The arms of a survey drone fold about vertical pivots. This piece sits under the body's 2 mm lower plate, turns with the arm and guides it from below. Datum: the pivot axis.

- The plate has an 8 mm pivot hole, and a slot 6.2 mm wide on a 21 mm radius whose ends limit the fold.
- Above the plate lies the arm's root block. At the pivot it has an 8 mm seat, 2.5 mm deep, with an M3 thread. At 21 mm it has a 6.2 mm recess, 1.5 mm deep, with an M4 thread.
- With the M3 screw fully tight the arm must still turn, with 0.05 mm free at each face of the plate.
- An M4 thumb screw with an 8 mm collar, turned by hand, must then remove all play.
- The rotor's torque can put 21 N on the slot's end.
- Blown sand and salt; 200 a year.

Two screws have opposite tasks: one must not clamp the plate, and the other must.

At the pivot, a 7.9 mm journal runs in the plate and bottoms in the root's seat. Its length is 2 + 2 × 0.05 + 2.5 = 4.6 mm, so the tight M3 screw presses metal on metal and leaves the plate free.

At 21 mm, a 6 mm stop runs in the slot. It is 3.1 mm long and enters the recess by 1 mm without bottoming. The thumb screw passes through its 4.3 mm bore and can therefore pull the bar's tail onto the plate. The bar is only 2.5 mm thick, so a few tens of newtons close the two gaps, 0.1 mm in all.

The plan is 35 × 12 mm, which leaves 2 mm beside the screw's collar. I mill it from 6061-T6 with journal, stop and bearing face in one set-up, so that they are square to each other, and anodise it.

CAD program (FreeCAD, mm):

```python
"""Clamp bar. Drawn upside down about the pivot axis: z = 0 is the face toward the plate, and journal and stop, which point up in use, hang below it.
Its stop runs in the slot; the thumb screw springs its tail onto the plate, which takes out the arm's play."""

import FreeCAD as App
import Part
from FreeCAD import Vector

M3_CLEAR = 3.4
PLATE_T = 2
PIVOT_D, PIVOT_PLAY = 8, 0.1
JOURNAL_LEAD = 0.3
LOCK_R = 21
STOP_D = 6
END_PLAY = 0.05  # at each face of a plate, between root and bar
JOURNAL_DEEP = 2.5  # the journal bottoms in the root, so that the pivot screw does not squeeze the plate
JOURNAL_L = PLATE_T + 2 * END_PLAY + JOURNAL_DEEP
BOSS_L = PLATE_T + 1.1
BAR_W = 12
BAR_NOSE = 8
BAR_TAIL = -27
BAR_FLOOR = 2.5
STOP_BORE = 4.3


BAR_PLAN = [(BAR_TAIL, -BAR_W / 2, 5), (BAR_NOSE, -BAR_W / 2, 2), (BAR_NOSE, BAR_W / 2, 2), (BAR_TAIL, BAR_W / 2, 5)]


def rounded(corners, height):
    """A plate from (x, y, corner radius)."""
    points = [Vector(x, y, 0) for x, y, r in corners]
    plate = Part.Face(Part.makePolygon(points + points[:1])).extrude(Vector(0, 0, height))
    for x, y, r in corners:
        middle = Vector(x, y, height / 2)
        plate = plate.makeFillet(r, [e for e in plate.Edges if e.CenterOfMass.distanceToPoint(middle) < 0.01])
    return plate


def hanging_pin(radius, length, x=0):
    """A pin down from z = 0, with a lead at its free end."""
    pin = Part.makeCylinder(radius, length, Vector(x, 0, -length))
    return pin.makeChamfer(JOURNAL_LEAD, [e for e in pin.Edges if e.CenterOfMass.z < -length + 0.01])


def fold_bar(height):
    """Lies on a plate. Its journal runs in the pivot hole, and is screwed down into the root."""
    bar = rounded(BAR_PLAN, height)
    bar = bar.fuse(hanging_pin((PIVOT_D - PIVOT_PLAY) / 2, JOURNAL_L)).removeSplitter()
    return bar.cut(Part.makeCylinder(M3_CLEAR / 2, JOURNAL_L + height + 2, Vector(0, 0, -JOURNAL_L - 1)))


bar = fold_bar(BAR_FLOOR)
bar = bar.fuse(hanging_pin(STOP_D / 2, BOSS_L, -LOCK_R)).removeSplitter()
bar = bar.cut(Part.makeCylinder(STOP_BORE / 2, BOSS_L + BAR_FLOOR + 2, Vector(-LOCK_R, 0, -BOSS_L - 1)))

result = bar
Part.show(result)
```
